- The upright back of a wide clamp jaw that grips two kerbstones at once.
- Datum: the middle of the jaw's lower edge.
- Four cheeks, 8 mm thick, are welded to its face, centred 84 and 196 mm to either side, and reach above 440 mm. In one of the two jaws, the inner cheeks start only at 50 mm height.
- Two M16 rods pull the plate at 280 mm height, 123 mm to either side, with 2.72 kN each. Their nuts sit on both faces.
- In that same jaw, a pivot 20 mm above the edge pushes back at the middle with 5.44 kN, through lugs 50 mm wide.
- Dust, damp and knocks from stones.
- 60 a year.

The pivot's push decides the thickness. It acts between the inner cheeks, 168 mm apart, over lugs 50 mm wide: 5440 x (168 / 4 - 50 / 8) = 194 N m. If a strip 100 mm high carries it, 12 mm of S235 sees 194 000 / (100 x 12² / 6) = 81 MPa. At 6 mm it would be four times that, past yield. The inner cheeks start 30 mm above the pivot, so the real stress is higher and has to be tested. Both jaws get the same plate, so there is one part to cut.

The plate is 400 mm wide, to the outer faces of the cheeks, and 440 mm high. Two 17.5 mm holes take the rods, each between two cheeks, where the plate is well supported.

Sixteen further holes of 24 mm stand in four rows 100 mm apart. None lies within 55 mm of the centre line, where the pivot bends the plate most. A laser cuts the outline and all holes in one go.

The part in CadQuery (millimetres):

```python
"""Wide jaw plate."""

import cadquery as cq

CLEAR = {5: 5.5, 6: 6.6, 8: 9, 10: 11, 12: 13.5, 14: 15.5, 16: 17.5, 20: 22, 24: 26}  # ISO 273 clearance holes


def row(count, pitch, middle=0):
    return [middle + (k - (count - 1) / 2) * pitch for k in range(count)]


PLATE = 12
INNER_CYLINDER_X = 123
JAW_TIP = 1260
JAW_W, NARROW_JAW_W, WIDE_JAW_W, JAW_H = 120, 70, 400, 440
JAW_HOLE, JAW_ROWS = 24, row(4, 100, 193)
JAW_COLUMNS = {NARROW_JAW_W: [0], JAW_W: row(2, 60), WIDE_JAW_W: [*row(2, 134), *row(2, 300)]}
CYL_Z = 1540
ROD_M = 16

width = WIDE_JAW_W
rods = row(2, 2 * INNER_CYLINDER_X)

plate = (
    cq.Workplane("XY")
    .box(width, JAW_H, PLATE, centered=(True, False, False))
    .faces(">Z")
    .workplane(origin=(0, 0, 0))
    .pushPoints([(x, y) for x in JAW_COLUMNS[width] for y in JAW_ROWS])
    .hole(JAW_HOLE)
    .pushPoints([(x, CYL_Z - JAW_TIP) for x in rods])
    .hole(CLEAR[ROD_M])
)

result = plate
```
